An action camera of 160 g rides on top of a quadcopter's nose, and its mount should damp vibration, give in a crash and let the camera tilt by hand; 800 a year. The camera's foot has two fingers 3 mm thick and 3 mm apart, rounded to 7.5 mm about an M5 bolt whose nut is 8 mm across flats. The mount sits on a flat plate over posts at (±16.2, −72.6) and (±10.2, −45), from a datum on the centreline with y aft, under M3 button heads 5.7 mm across that bear on aluminium spacers 4.5 mm across and 3 mm long, and a battery begins at y −39.6.

Damping and crashes ask for a soft piece, so this is TPU, moulded with one slide for the bolt's bore and the nut's pocket. Three prongs take the foot: a 3 mm middle one, a 3.2 mm gap on each side, and thicker outer ones. Tightening the M5 bolt squeezes them on the fingers and locks the tilt.

The bolt's axis is 9.2 mm above the plate. Room for the fingers is cut to a 7.7 mm radius, which leaves 1.5 mm of base beneath them. The nut sits in a hexagon 8.1 mm across flats and 4 mm deep, in a boss on the right prong with 1.6 mm of wall round it, so no spanner is needed.

The base is 3.5 mm thick, and 3.2 mm under the screw heads. The 3 mm spacers carry the preload, while the TPU is nipped by only 0.2 mm. The base ends at y −40, clear of the battery.

The model, in CadQuery:

```python
"""Camera mount. A plate under the four front screws, with three prongs that take an action camera's two fingers."""

import math
import cadquery as cq

HEAD_ROOM_D = 6.4  # ISO 7380 M3 head
SPACER_D, SPACER_L = 4.5, 3  # carries a standoff screw's preload through a soft piece
SQUEEZE = 0.2  # the TPU stands so much higher than a spacer, and its bore is so much smaller in diameter
SOFT_SEAT, SPACER_BORE = SPACER_L + SQUEEZE, SPACER_D - SQUEEZE
LEAD_IN = 0.4
DRAFT = 0.6  # the TPU pieces are moulded
STACK_Y = -11.5
POST_X = 10.2
BAY_HALF = 33.5
NOSE_POST = (16.2, -72.6)
MOUNT_BROW = [(6.8, -79.4, 3), (8.8, -91, 2.2), (16.2, -85, 4)]
TEMPLE = [(20.4, -72.2, 4), (15, -64.5, 8), (15.2, -52, 20)]
MOUNT_HEEL = [(19.6, -40, 2.2), (5.6, -40, 4), (5.6, -49.4, 2)]
MOUNT_T, MOUNT_EDGE, MOUNT_BOSS_D, PRONG_EDGE, PRONG_BLEND = 3.5, 1.8, 6, 1, 2.5
PRONG_T, PRONG_GAP, PRONG_HALF, PRONG_BORE, FINGER_R = 3, 3.2, 9.4, 5.2, 7.7  # GoPro three-prong face, M5 bolt
PIVOT = (-64.5, 9.2)
HEXAGON_FLATS = 8.1  # holds the 8 mm hexagon of an M5 nut
NUT_BOSS_R, NUT_BOSS_X, NUT_POCKET_DEPTH = 6.3, 10.6, 4  # leaves 1.6 of wall round the nut, on the right prong's outer face
PRONG = [(-79.2, 2, 0), (-49.8, 2, 0), (-66.8, 18.4, 6)]


def profile(plane, corners):
    """A closed outline on the workplane, with straight sides between the corners (x, y, radius)."""
    points, ends = [cq.Vector(x, y) for x, y, _ in corners], []
    for k, (*_, radius) in enumerate(corners):
        here = points[k]
        back, on = (points[k - 1] - here).normalized(), (points[(k + 1) % len(points)] - here).normalized()
        half = back.getAngle(on) / 2
        reach = radius / math.tan(half)
        crown = here + (back + on).normalized() * (radius / math.sin(half) - radius) if radius else None
        ends.append((here + back * reach, crown, here + on * reach))
    outline = plane.moveTo(ends[-1][2].x, ends[-1][2].y)
    for k, (start, crown, end) in enumerate(ends):
        assert (start - ends[k - 1][2]).dot(points[k] - points[k - 1]) > 0, f"no room for the radius at {corners[k]}"
        outline = outline.lineTo(start.x, start.y)
        if crown is not None:
            outline = outline.threePointArc((crown.x, crown.y), (end.x, end.y))
    return outline.close()


def both_halves(half):
    return half + [(-x, y, radius) for x, y, radius in half[::-1] if x]


def pairs(*points):
    return [(side * x, y) for x, y in points for side in (1, -1)]


NOSE_POSTS = pairs(NOSE_POST)
BAY_POSTS = pairs((POST_X, STACK_Y - BAY_HALF), (POST_X, STACK_Y + BAY_HALF))
MOUNT_POSTS = NOSE_POSTS + BAY_POSTS[:2]
SLOPE = math.tan(math.radians(DRAFT))


def mount_bolt_way(reach):
    """The cross bore for the action camera's bolt, and the pocket for its nut, which runs out to x = -reach."""
    floor = NUT_BOSS_X - NUT_POCKET_DEPTH
    length = reach - floor
    over_corners = 1 / math.cos(math.radians(30))
    pocket = (
        cq.Workplane("YZ", origin=(-floor, *PIVOT))
        .polygon(6, HEXAGON_FLATS * over_corners)
        .workplane(offset=-length)
        .polygon(6, (HEXAGON_FLATS + 2 * length * SLOPE) * over_corners)
        .loft(ruled=True)
        .rotate((0, *PIVOT), (1, *PIVOT), 15)
    )
    bore = cq.Workplane("YZ", origin=(-NUT_BOSS_X, *PIVOT)).circle(PRONG_BORE / 2).extrude(2 * NUT_BOSS_X)
    return pocket.union(bore)


toe, root, top, across = PRONG_HALF + PRONG_BLEND + PRONG_EDGE, MOUNT_T - 0.05, 3 * FINGER_R, -2 * PIVOT[0]
flare = [(toe, 0, 0), (toe, root, 0), (PRONG_HALF, root, PRONG_BLEND), (PRONG_HALF - top * SLOPE, top, 0)]
gap = [(PRONG_GAP / 2 + (z - PIVOT[1]) * SLOPE, z, 0) for z in (0, top)]
boss_sides = [(NUT_BOSS_X + (PIVOT[1] - z) * SLOPE, z, 0) for z in (0, top)]

prongs = (
    profile(cq.Workplane("YZ", origin=(-toe, 0, 0)), PRONG)
    .extrude(2 * toe)
    .intersect(profile(cq.Workplane("XZ"), both_halves(flare)).extrude(across))
    .edges()
    .filter(lambda edge: abs(edge.Center().x) > flare[-1][0] and edge.Center().z > PIVOT[1])
    .fillet(PRONG_EDGE)
)

# the nut boss is round at the top, and its flanks run tangentially down to a wider foot
foot_half = NUT_BOSS_R + PRONG_EDGE
foot_low, foot_high = (PRONG[0][1] + side * PRONG_EDGE / 2 - PIVOT[1] for side in (-1, 1))
lean = math.atan2(foot_high, foot_half) + math.acos(NUT_BOSS_R / math.hypot(foot_half, foot_high))
touch_x, touch_y = NUT_BOSS_R * math.cos(lean), NUT_BOSS_R * math.sin(lean)
boss = (
    cq.Workplane("YZ", origin=(-(PRONG_T + PRONG_GAP) / 2, *PIVOT))
    .moveTo(-foot_half, foot_low)
    .lineTo(foot_half, foot_low)
    .lineTo(foot_half, foot_high)
    .lineTo(touch_x, touch_y)
    .threePointArc((0, NUT_BOSS_R), (-touch_x, touch_y))
    .lineTo(-foot_half, foot_high)
    .close()
    .extrude(-NUT_BOSS_X)
    .intersect(profile(cq.Workplane("XZ"), both_halves(boss_sides)).extrude(across))
)

fingers = (
    cq.Workplane("YZ", origin=(-PRONG_GAP, 0, 0))
    .moveTo(*PIVOT)
    .circle(FINGER_R)
    .extrude(2 * PRONG_GAP)
    .moveTo(PIVOT[0], MOUNT_T + top / 2)
    .rect(4 * FINGER_R, top)
    .extrude(2 * PRONG_GAP)
    .intersect(profile(cq.Workplane("XZ"), both_halves(gap)).extrude(across))
)

part = (
    profile(cq.Workplane("XY"), both_halves(MOUNT_BROW + TEMPLE + MOUNT_HEEL))
    .extrude(MOUNT_T)
    .faces(">Z")
    .edges()
    .fillet(MOUNT_EDGE)
)
part = part.union(cq.Workplane("XY").pushPoints(MOUNT_POSTS).circle(MOUNT_BOSS_D / 2).extrude(SOFT_SEAT))
part = part.union(prongs).union(boss)
for x, y in pairs(((PRONG_T + PRONG_GAP) / 2, 0)):
    part = part.cut(fingers.translate((x, y, 0)))
part = part.cut(mount_bolt_way(toe))

result = (
    part.copyWorkplane(cq.Workplane("XY", origin=(0, 0, MOUNT_T + LEAD_IN)))
    .pushPoints(MOUNT_POSTS)
    .cboreHole(SPACER_BORE, HEAD_ROOM_D, MOUNT_T + LEAD_IN - SOFT_SEAT)
)
```
